Two of these hang a removable cross bar behind a robot's hull; a hinged bar on it stops the robot from rolling over backwards. Measure from the top rear edge of the deck, y forward and z up. The deck is 6 mm thick, with M6 threads at y 19 and 41; the hull's flat rear wall drops from the edge. The cross bar is 8 mm thick and 29 mm high, its middle at z −59.5, and a hand-turned M6 × 18 screw holds it from behind. When the robot leans back, each hook takes 195 N upward, acting 157 mm behind the edge. Mud and rain reach it, and 100 are needed a year.

The load tries to lift the hook off the deck and peel it from the wall. It therefore needs a long foot on top and a stiff leg behind.

The foot runs 66 mm forward of the edge. Prying about its front end, 195 N pulls the rear M6 screw with about 720 N. The screw heads sit in 11 mm counterbores on an 8 mm seat, so M6 × 14 screws fill the deck's 6 mm.

The leg is 22 mm wide and 19 mm thick, and ends level with the bar's lower edge at z −74. At its root it carries about 29 N m, or 22 MPa, which 6061-T6 bears easily. Its thickness also leaves room for a blind M6 thread 12 mm deep; the screw uses 10.

The hook is profiled from plate in one piece, then anodised. The inside corner is squared from below so that foot and leg both seat. The head's outer edges are rounded by 1.5 mm.

The model, in CadQuery:

```python
"""Hanger hook. Drawn from the deck's rear edge."""

import cadquery as cq

PITCH = {2: 0.4, 2.5: 0.45, 3: 0.5, 4: 0.7, 5: 0.8, 6: 1, 8: 1.25, 10: 1.5, 12: 1, 16: 1}
CLEAR = {2: 2.4, 2.5: 2.9, 3: 3.4, 4: 4.5, 5: 5.5, 6: 6.6, 8: 9}
HULL_L = 562
CLEARANCE = 70
FLOOR_T = 5
WALL_H = 89
GASKET_T = 1
DECK_T = 6
FLOOR_Z = CLEARANCE + FLOOR_T
DECK_Z = FLOOR_Z + WALL_H + GASKET_T + DECK_T
HOOK_BLEND = 1.5
HOOK_HEAD = 27
HOOK_W = 22
HOOK_T = 19
HOOK_SCREWS_Y = (-262, -240)
HOOK_SEAT = 8
CROSS_BAR, CROSS_BAR_Z = (222, 29, 8), 111.5


def tapped(body, plane, m, depth):
    """A blind thread, and the tap drill three pitches deeper."""
    thread = cq.Workplane(plane).circle(m / 2).extrude(-depth)
    drill = cq.Workplane(plane).circle((m - PITCH[m]) / 2).extrude(-(depth + 3 * PITCH[m]))
    return body.cut(thread).cut(drill)


bar = CROSS_BAR_Z - DECK_Z
hook = (
    cq.Workplane("YZ")
    .polyline([(-25, 0), (66, 0), (66, 13), (-25, 22)])
    .close()
    .extrude(HOOK_HEAD / 2, both=True)
)
hook = hook.edges("|X and (<Z or >Y)").fillet(2)
hook = hook.edges("|X").edges(">Z").fillet(6)
hook = hook.faces("|X").edges().fillet(HOOK_BLEND)

drop = CROSS_BAR[1] / 2 - bar
hook = hook.union(
    cq.Workplane("XY").box(HOOK_W, HOOK_T, drop).translate((0, -HOOK_T / 2, -drop / 2))
)

screws = [(0, y + HULL_L / 2) for y in HOOK_SCREWS_Y]
hook = hook.cut(cq.Workplane("XY").pushPoints(screws).circle(CLEAR[6] / 2).extrude(HOOK_SEAT))
hook = hook.cut(
    cq.Workplane("XY").workplane(offset=HOOK_SEAT).pushPoints(screws).circle(11 / 2).extrude(20)
)
hook = tapped(hook, cq.Plane((0, -HOOK_T, bar), (1, 0, 0), (0, -1, 0)), 6, 12)

result = hook
```
